Design the sliding block that carries a track's idler; 300 a year. Datum: the idler's axle in its normal place, y rearward, z up.

It slides between two plates 44 apart, on two fixed pins of 15.9 diameter at (112, -10) and (155, -10). It travels 30 forward, where a pin must stop it, and 15 back for fitting the track. Behind it a fixed spacer, 28 in diameter, crosses the gap at (227, -21).

The axle runs in two 6204 bearings (47 outside, 14 wide), outer faces at ±22 from the middle. Their outer rings slide in, and something must hold them from inside.

A spring, 32 in diameter, pushes forward along z 25 on a face at y 32, with 1.2 kN. In reverse the track pulls the idler back with 6.3 kN and down with 3.5 kN, and a solid stem, 21 across, catches that same face. Mud, water and grit.

In reverse the track pulls down well ahead of the pins, and the stem catches the backward pull 25 mm above the axle. About the rear pin that makes 3.5 x 155 + 6.3 x 25 = 700 N m, so the front pin, 43 mm ahead, bears 16 kN. That load bends the strips above and below the guide slot.

The slot is 16 high in a bar 34 high, which by itself leaves strips 9 mm thick and 43.6 wide. They are heavily loaded, which calls for 7075-T6, and 9 mm is too thin for the lower one. Reckoned as a frame closed at the rear, it then bears about 320 N m at the slot's front end; on 43.6 x 9² / 6 = 590 mm³ that is some 540 MPa, and plate this thick yields at about 460. So the lower strip is thickened downward to 15 mm from the head to y 130, and runs out to 9 mm at y 142, where little bending is left. Being stiffer, it draws about 490 N m; on 43.6 x 15² / 6 = 1640 mm³ that is some 300 MPa. A load test must prove the strips. The block is milled from solid and anodised against wear and mud.

The slot is about 104 long. Its rear end meets the rear pin after 30 mm forward, and its front end allows 15 back. A plain round tail, though, strikes the spacer behind it after 13 back, 2 short. So a hollow of radius 15 about (212, -21) is milled across the tail; it clears the spacer by 1 mm and leaves 6 mm of metal behind the slot.

The head has a radius of 30 round the bearing bore. Two circlip grooves, 49.5 in diameter, give the outer rings their inner shoulders and still leave 5 mm of wall. A lug rises to z 43 and backs the whole spring. The width of 43.6 leaves 0.2 a side between the plates.

CAD program (build123d, mm):

```python
"""Idler slide, drawn about the idler's axle: x rearward and y up (the brief's y and z), z across.
IDLER, GUIDES and SPACER are places (y, z) from the whole machine's origin."""

import math
from build123d import *

SIDES = (-1, 1)
LEAD = 0.5  # lead-in chamfers
IDLER = (-527, 267)
GAP = 44  # between the two plates, and over the outer faces of the two bearings
B6204 = (20, 47, 14)
CLIP_47 = (49.5, 1.85, 1.75)
SEAT_PLAY = 0.01  # the axles turn, so the inner rings are tight (k6) and the outer rings slide in (H7)
SLIDE_W, SLIDE_HEAD_R, SLIDE_BAR_R = 43.6, 30, 17
IDLER_TRAVEL = (-15, 30)
GUIDES, GUIDE_D, GUIDE_PIN_D = [(-415, 257), (-372, 257)], 16, 15.9
SLIDE_LUG, SLIDE_FILLET_R = (32, 43), 7
STRIP_T, STRIP_END = 15, 130  # the strip below the slot is this thick from the head to here
SPACER, SPACER_D, SPACER_PLAY = (-300, 246), 28, 1


def polar(r, degrees, about=(0, 0)):
    return about[0] + r * math.cos(math.radians(degrees)), about[1] + r * math.sin(math.radians(degrees))


def plus(a, b, times=1):
    return a[0] + times * b[0], a[1] + times * b[1]


def heading(a, b):
    return math.degrees(math.atan2(b[1] - a[1], b[0] - a[0]))


def wraps(circles):
    """For circles (centre, radius) listed anticlockwise: the angles at which a taut band meets and leaves each."""
    leave = [heading(a, b) - math.degrees(math.acos((r - q) / math.dist(a, b)))
             for (a, r), (b, q) in zip(circles, circles[1:] + circles[:1])]
    return [(leave[k - 1], leave[k - 1] + (leave[k] - leave[k - 1]) % 360) for k in range(len(circles))]


def band(circles, grow=0):
    """The face inside a taut band round circles."""
    arcs = [[polar(r + grow, angle, centre) for angle in (a, (a + b) / 2, b)] for (centre, r), (a, b) in zip(circles, wraps(circles))]
    with BuildSketch() as inside:
        with BuildLine():
            for arc, following in zip(arcs, arcs[1:] + arcs[:1]):
                ThreePointArc(*arc)
                Line(arc[2], following[0])
        make_face()
    return inside.sketch


def half_section(*corners):
    """The section of a turned piece from corners (diameter, z) or (diameter, z, chamfer)."""
    flat = [Vector(c[0] / 2, c[1]) for c in corners]
    points = []
    for k, (corner, p) in enumerate(zip(corners, flat)):
        neighbours = (flat[k - 1], flat[(k + 1) % len(flat)])
        points += [p + (q - p).normalized() * corner[2] for q in neighbours] if len(corner) > 2 else [p]
    with BuildSketch(Plane.XZ) as section:
        with BuildLine():
            Polyline(*points, close=True)
        make_face()
    return section.sketch


def clip_station(bearing):
    """From the middle of a hub to the face of the circlip that its bearing stands on."""
    return GAP / 2 - bearing[2]


def seat_bore(bearing):
    return bearing[1] + SEAT_PLAY


def bearing_block(outline, width, bearing, clip):
    """A milled block with a through bore and two circlip grooves at its origin, its middle at z = 0."""
    with BuildPart() as block:
        extrude(outline, width / 2, both=True)
        add(revolved_bore(seat_bore(bearing), width), mode=Mode.SUBTRACT)
        with Locations(*[(0, 0, s * (clip_station(bearing) - clip[1] / 2)) for s in SIDES]):
            Cylinder(clip[0] / 2, clip[1], mode=Mode.SUBTRACT)
    return block.part


def revolved_bore(d, length):
    """A bore with a lead-in at each end."""
    mouth = d + 2 * LEAD
    with BuildPart() as bore:
        revolve(half_section((0, -length / 2), (mouth, -length / 2), (d, LEAD - length / 2), (d, length / 2 - LEAD), (mouth, length / 2), (0, length / 2)))
    return bore.part


(y0, v), (y1, _) = (plus(p, (travel - IDLER[0], -IDLER[1])) for p, travel in zip(GUIDES, IDLER_TRAVEL))
lug, top, bar = *SLIDE_LUG, v - SLIDE_BAR_R
low = v - GUIDE_D / 2 - STRIP_T
with BuildSketch() as outline:
    add(band([((0, 0), SLIDE_HEAD_R), ((lug - 2, top - 2), 2), ((SLIDE_HEAD_R / 2, top - 2), 2)]))
    with Locations((lug, v)):
        Rectangle(lug / 2, top - 2 - v, align=(Align.MAX, Align.MIN))
    with Locations((0, v)):
        SlotCenterPoint((y1 / 2, 0), (y1, 0), 2 * SLIDE_BAR_R)
    # the thick lower strip, with a ramp at its rear end
    Polygon((0, v), (0, bar), (lug, low), (STRIP_END, low), (STRIP_END + 2 * (v - low), v), align=None)
    for corner in ((math.sqrt(SLIDE_HEAD_R ** 2 - bar ** 2), bar), (STRIP_END + 2 * (bar - low), bar)):
        fillet(outline.vertices().sort_by_distance(corner)[0], SLIDE_FILLET_R)
    with Locations((lug + SLIDE_FILLET_R, v + SLIDE_BAR_R)):  # relief under the spring's seat
        Circle(SLIDE_FILLET_R, mode=Mode.SUBTRACT)
    with Locations(plus(SPACER, (IDLER_TRAVEL[0] - IDLER[0], -IDLER[1]))):  # hollow for the spacer, with the slide fully back
        Circle(SPACER_D / 2 + SPACER_PLAY, mode=Mode.SUBTRACT)
    with Locations(((y0 + y1) / 2, v)):
        SlotCenterToCenter(y1 - y0 - GUIDE_D + GUIDE_PIN_D, GUIDE_D, mode=Mode.SUBTRACT)

result = bearing_block(outline.sketch, SLIDE_W, B6204, CLIP_47)
```
